Behind the scrubbing cloth of a window cleaning robot, a blade must wipe dirty water off the glass as the robot drives ahead at 5 m/min.

Heights are from the glass. The blade sits in a groove across a floating plate: 220.6 mm long, 2.7 mm wide, mouth at 4 mm, roof at 8 mm. Six slots, 14.2 × 2.6 mm at a 40 mm pitch about the middle, pass through the 1.6 mm roof. Above the plate there is free room up to 12 mm. Below it, the cloth behind begins 3.1 mm behind the groove's middle.

Springs press the whole plate down with only 5.8 N, and the cloth behind needs part of that. The blade must therefore touch along its full length with about half of it. It sees water and household cleaner. Plan for 30,000 a year; it should go in without tools or loose parts.

With about 3 N over 220 mm, the edge has to be soft and fold easily. EPDM withstands water and cleaner, and pressing it in a mould forms back, lip and tabs together.

The back is 2.4 mm thick and 3 mm high, so it ends 1 mm inside the groove. From there the lip trails at 20° and tapers from 1.3 to 0.7 mm. Its free edge reaches 0.8 mm past the glass plane, so the glass folds it and takes up small errors in height. The 3 N is an estimate to be tested.

The lip's root sits toward the front of the back, which leaves it about 0.9 mm to bend rearward at the groove's mouth. Near the glass the room runs short: the lip is 6.2 mm long, and its folded edge reaches about 3.5 mm behind the groove's middle, 0.4 mm into a cloth that begins at 3.1 mm. That would prop the lip and upset its force, so the cloth's designer is asked to set the front edge of the cloth, with its hem, back by 1.5 mm, to 4.6 mm behind the groove's middle. The blade is drawn for that room and needs it: it leaves about 1.1 mm behind the folded edge. The cloth's tape, 3 mm above the glass, is clear of the lip and must stay as it is: its screw holes come within 1.8 mm of its front edge.

Six tabs, 14 mm wide, pass through the slots. Barbs 0.7 mm proud at each end snap over the roof once the tabs are pushed through from below, with a thumb on the back through the folded lip. They are too short to pull: when the barbs' widest part enters the slot, the tip is still 0.1 mm below the roof's upper face. Their tips end at 11.1 mm, inside the free room.

The model, in CadQuery:

```python
"""Scraper."""

import math
import cadquery as cq

PLATE_RIM_Z = 9.6
SCRAPER_L = 220
SCRAPER_T = 2.4
SCRAPER_Z = 8
SCRAPER_BACK, SCRAPER_LIP, SCRAPER_SLANT = 3, (1.3, 0.7), 20  # height of the back; the trailing lip at its root and its edge
SCRAPER_BENT = 0.8  # the glass folds the lip by this, with about 3 N; drawn free, that far up into its groove
SCRAPER_TABS, SCRAPER_TAB, SCRAPER_PITCH, SCRAPER_BARB = 6, 14, 40, (0.7, 1.5)


def lean(height, draft):
    return abs(height) * math.tan(math.radians(draft))


SCRAPER_TAB_X = [(k - (SCRAPER_TABS - 1) / 2) * SCRAPER_PITCH for k in range(SCRAPER_TABS)]


def scraper_lip():
    """The middle of the lip at its root and at its edge, as y and z."""
    root_y, root_z = (SCRAPER_T - SCRAPER_LIP[0]) / 2, SCRAPER_Z + SCRAPER_BENT - SCRAPER_BACK
    return (root_y, root_z), (root_y - lean(root_z, SCRAPER_SLANT), 0)


(root_y, root_z), (edge_y, _) = scraper_lip()
(root, edge), (barb, barb_h), half, top = SCRAPER_LIP, SCRAPER_BARB, SCRAPER_TAB / 2, SCRAPER_Z + SCRAPER_BENT
scraper = (
    cq.Workplane("YZ")
    .polyline([
        (edge_y - edge / 2, 0),
        (edge_y + edge / 2, 0),
        (SCRAPER_T / 2, root_z),
        (SCRAPER_T / 2, top),
        (-SCRAPER_T / 2, top),
        (-SCRAPER_T / 2, root_z),
        (root_y - root / 2, root_z),
    ])
    .close()
    .extrude(SCRAPER_L / 2, both=True)
)

# barbed tabs that are pushed up through the plate's slots
neck = PLATE_RIM_Z - SCRAPER_Z
tab = (
    cq.Workplane("XZ")
    .polyline([
        (-half, 0),
        (half, 0),
        (half, neck),
        (half + barb, neck),
        (half - barb, neck + barb_h),
        (barb - half, neck + barb_h),
        (-half - barb, neck),
        (-half, neck),
    ])
    .close()
    .extrude(SCRAPER_T / 2, both=True)
)
for x in SCRAPER_TAB_X:
    scraper = scraper.union(tab.translate((x, 0, top)))

result = scraper
```
